This is the outer cover for the rear half of a delivery robot's base, 200 a year. Heights are from the floor, other sizes from the robot's centre.

The base is 456 wide and its rear face lies at 313. The cover wraps both rear corners, with an outside radius of 62, and meets the front cover at mid-length. It stands on a rubber flange at 45 and ends flush with a black plate at 207.

It screws to two posts whose faces lie at 225 to each side, 140 behind centre, each with M4 threads at heights 80 and 150. A charging block, 186 x 84 with 8 mm corners and centred at height 101, shows through the rear. A light band 28 high, centred at 179, runs round each corner from 114 off centre on the rear face to 199 behind centre on the flank.

Expect mops, shoes and disinfectant. A bumper takes the collisions.

With the bumper taking collisions, the cover only has to stand knocks and wiping. I use 3 mm white ABS, which fills the space between the 456 width and the post faces exactly.

At 200 a year a mould isn't worth its price. The blank is cut flat to its outline, then bent hot over a form at the two corners. All openings and holes are routed after that, with the cover held in a jig: the light bands' openings run through the bends, and if they were cut first, the heat and the bending would pull them out of their 0.2 fit. One piece round both corners leaves no seam at the rear, and the ends stop 0.5 short of mid-length, so the joint with the front cover is 1 mm.

The charging block's opening is 0.3 larger all round, since the block is fixed to the chassis and the two must find each other. The light bands' openings have only 0.2, because their lenses are bonded in. Four 4.5 mm holes take the M4 screws.

The model, in CadQuery:

```python
"""Rear shell."""

import cadquery as cq

CORE_W = 456
CORE_L = 626  # length
SKIN_T = 3
GAP, BOND = 0.3, 0.2  # round the charging block, and round a bonded lens
SHELL_Z, SHELL_TOP, SHELL_R, SHELL_SEAM = 45, 207, 62, 0.5
SHELL_SCREW_Z = (80, 150)
LENS_Z = 179
LENS_H = 28
LENS_LEG = 52
CHARGER_W, CHARGER_H, CHARGER_Z, CHARGER_R = 186, 84, 101, 8
POST_Y = 140
CLEAR = {3: 3.4, 4: 4.5, 5: 5.5, 6: 6.6, 8: 9}
HALF_W, HALF_L = CORE_W / 2, CORE_L / 2
INNER_Y = HALF_L - SKIN_T


def rear_block(inset):
    """The rear half of the body, round at its two rear corners, with its sides and rear moved in by inset."""
    return (
        cq.Workplane("XY", origin=(0, -HALF_L + inset, SHELL_Z))
        .box(CORE_W - 2 * inset, HALF_L - SHELL_SEAM - inset, SHELL_TOP - SHELL_Z, centered=(True, False, False))
        .edges("|Z and <Y")
        .fillet(SHELL_R - inset)
    )


def lens_window(grow):
    """A round-ended band round the rear right corner, about that corner's centre."""
    length, height = 4 * LENS_LEG + 2 * grow, LENS_H + 2 * grow
    rear = cq.Workplane("XZ").center(LENS_LEG, 0).slot2D(length, height).extrude(2 * LENS_LEG, both=True)
    side = cq.Workplane("YZ").center(-LENS_LEG, 0).slot2D(length, height).extrude(2 * LENS_LEG, both=True)
    return rear.intersect(side)


def base_shell():
    lens = lens_window(BOND).translate((HALF_W - SHELL_R, -(HALF_L - SHELL_R), LENS_Z))
    screws = (
        cq.Workplane("YZ")
        .pushPoints([(-POST_Y, z) for z in SHELL_SCREW_Z])
        .circle(CLEAR[4] / 2)
        .extrude(HALF_W + SKIN_T, both=True)
    )
    return (
        rear_block(0)
        .cut(rear_block(SKIN_T))  # seams at the sides
        .cut(lens)
        .cut(lens.mirror("YZ"))
        .cut(screws)
    )


charger = (
    cq.Workplane("XZ", origin=(0, -INNER_Y, CHARGER_Z))
    .rect(CHARGER_W + 2 * GAP, CHARGER_H + 2 * GAP)
    .extrude(SKIN_T)
    .edges("|Y")
    .fillet(CHARGER_R + GAP)
)

result = base_shell().cut(charger)
```
